We need the frame round the record button on a toy robot's chest, 100,000 a year. It holds the button in and should stand about 3 mm proud of the chest.

Datum: the button's centre line; z runs forward from the floor of the chest pocket. The pocket lies 0.15 outside a smooth symmetrical curve through (0, 17.5), (10.5, 16.2), (17.8, 11.8), (20.6, 4), (18, -5.8), (10.5, -14.7) and (0, -18.3). Its floor is 1.6 thick, with 2.6 holes at (±17.2, 3.5) for our 2.3 × 7 thread-forming screws from behind.

The button follows the curve (0, 12), (7.5, 11.1), (12.5, 8.2), (14.2, 2.7), (12.2, -4.4), (7, -10.4), (0, -12.7). Its shoulders, above and below, reach 1.1 further out; their tops lie on a sphere of radius 55 with its apex at z 10.25. They need 0.25 of float.

The toy weighs 0.47 kg and falls 850 mm, sometimes on its chest.

The frame must fill the pocket, let the button slide and keep its shoulders in. Injection-moulded ABS suits the volume and the knocks.

The outside follows the pocket's curve with 0.15 of play and leans in by 1.2 degrees, so it drops in and leaves the mould. Its face is part of a sphere of radius 55, like the tops of the button's shoulders, with its apex at z 12.2. The rim is rounded to 1.6, as it stands proud where children fall on it.

It is hollow behind, with sides of 1.4 and a face of 1.7. The inner face therefore lies at z 10.5 and leaves the shoulders their 0.25. The opening is 0.25 larger than the button all round and widens forward, so it still covers the shoulders by about half a millimetre.

Two posts of 4.6 stand on the pocket's floor over its holes. A 7 mm screw, less 1.6 of floor, bites 5.4 into them, and nothing shows in front.

The part in CadQuery (millimetres):

```python
"""Button bezel: y up, z forward. The button's centre line is at x = 0, y = 127, and the pocket's floor at z = 22."""

import math
import cadquery as cq

DRAFT = 1.0
PIN_DRAFT = 0.7
BORE_DRAFT = 0.55
FAR = 45  # a level in front of the whole part
PILOT = 1.8
POST_D = 4.6
CHEST_Y = 127  # centre of the button
CHEST_DOME_R, BEZEL_APEX, BEZEL_FLOOR, BEZEL_WALL = 55, 34.2, 22, 1.4
BEZEL = [(0, 144.5), (10.5, 143.2), (17.8, 138.8), (20.6, 131), (18, 121.2), (10.5, 112.3), (0, 108.7)]  # right half
BUTTON = [(0, 139), (7.5, 138.1), (12.5, 135.2), (14.2, 129.7), (12.2, 122.6), (7, 116.6), (0, 114.3)]
BEZEL_SCREWS = [(-17.2, 130.5), (17.2, 130.5)]


def slope(degrees):
    return math.tan(math.radians(degrees))


def both_sides(half):
    """A closed outline from its right half, which starts and ends on the middle line."""
    return [*half, *[(-x, y) for x, y in half[-2:0:-1]]]


def outline(points, z=0, inset=0):
    """A closed spline at height z through clockwise points, drawn in by inset."""
    spots = [cq.Vector(x, y, z) for x, y in points]
    moved, parameters = [], [0.0]
    for a, b, c in zip(spots[-1:] + spots[:-1], spots, spots[1:] + spots[:1]):
        along = (b - a).normalized() + (c - b).normalized()
        moved.append(b + cq.Vector(along.y, -along.x, 0).normalized() * inset)
        parameters.append(parameters[-1] + (c - b).Length)
    return cq.Wire.assembleEdges([cq.Edge.makeSpline(moved, periodic=True, parameters=parameters)])


def prism(points, z0, z1, inset=0, draft=DRAFT):
    """An outline at z0, narrowing toward z1 by its draft (widening, if that is negative)."""
    wires = [outline(points, z0, inset), outline(points, z1, inset + (z1 - z0) * slope(draft))]
    return cq.Workplane(obj=cq.Solid.makeLoft(wires, True))


def pin(at, d, z0, z1, draft):
    """A round pin, d across at z0, narrowing toward z1 by its draft."""
    length = z1 - z0
    cone = cq.Solid.makeCone(d / 2, d / 2 - length * slope(draft), length, cq.Vector(*at, z0), cq.Vector(0, 0, 1))
    return cq.Workplane(obj=cone)


def pilot(at, tip):
    """The hole in which a screw forms its thread; it narrows toward the front."""
    return pin(at, PILOT + 0.06, tip - 1, FAR + 1, BORE_DRAFT)


def post(at, tip):
    """A boss for a screw that enters at the level tip; its root lies toward the front."""
    return pin(at, POST_D, tip, FAR, -PIN_DRAFT).cut(pilot(at, tip))


def chest_dome(y, apex):
    return cq.Workplane("YZ", origin=(0, y, apex - CHEST_DOME_R)).sphere(CHEST_DOME_R)


def chest_plate(half, z0, inset, apex):
    return prism(both_sides(half), z0, FAR, inset, 1.2 * DRAFT).intersect(chest_dome(CHEST_Y, apex))


bezel = chest_plate(BEZEL, BEZEL_FLOOR, 0, BEZEL_APEX).faces("%SPHERE").edges().fillet(1.6)

cavity = chest_plate(BEZEL, BEZEL_FLOOR - 1, BEZEL_WALL, BEZEL_APEX - 1.7)
for at in BEZEL_SCREWS:
    cavity = cavity.cut(post(at, BEZEL_FLOOR))

result = bezel.cut(cavity).cut(prism(both_sides(BUTTON), BEZEL_FLOOR + 3, FAR, -0.25, -PIN_DRAFT))
```
